On a patrol vehicle's camera platform, a turntable bearing has a fixed outer ring, from 107 to 128 mm in diameter, whose top needs a cover that also takes the heads of the four M3 screws on a 117 mm circle that clamp the ring to its posts. Inside it turn the inner ring, 105 mm across and level with the outer one, and a disc 103 mm across and 2 mm thick on top of that. A camera cable sweeps over the cover, no lower than 4 mm above the rings, and the screws' heads are 1.65 mm high. It works outdoors; 200 a year.

The cover mustn't touch anything that turns, nor lift the screw heads into the cable. A flat ring laser-cut from 2 mm 5052 aluminium does both, and anodising suits it to the weather.

Its bore is 108 mm, which keeps it 1.5 mm outside the inner ring and 2.5 mm from the disc. The outside matches the bearing at 128 mm.

At 2 mm its top is level with the disc, and the screw heads end at 3.65 mm, under the cable's 4. The four 3.4 mm holes leave at least 2.8 mm of metal to either edge. The slit between the bearing's rings stays open, so the cover is no seal.

The model, in build123d:

```python
"""Turntable cover."""

from build123d import *

CLEAR = {2: 2.4, 3: 3.4, 4: 4.5, 5: 5.5, 6: 6.6}  # clearance holes
PLATE_T = 2
PLATFORM_D = 128
COLUMN_PCD = 117
COVER_BORE = 108
CUT = Mode.SUBTRACT


def rod(d, z0, z1, mode=Mode.ADD):
    with Locations((0, 0, (z0 + z1) / 2)):
        Cylinder(d / 2, abs(z1 - z0), mode=mode)


def four(pcd, start=45):
    return PolarLocations(pcd / 2, 4, start)


with BuildPart() as cover:
    rod(PLATFORM_D, 0, PLATE_T)
    rod(COVER_BORE, 0, PLATE_T, CUT)
    with four(COLUMN_PCD, 0):
        rod(CLEAR[3], 0, PLATE_T, CUT)

result = cover.part
```
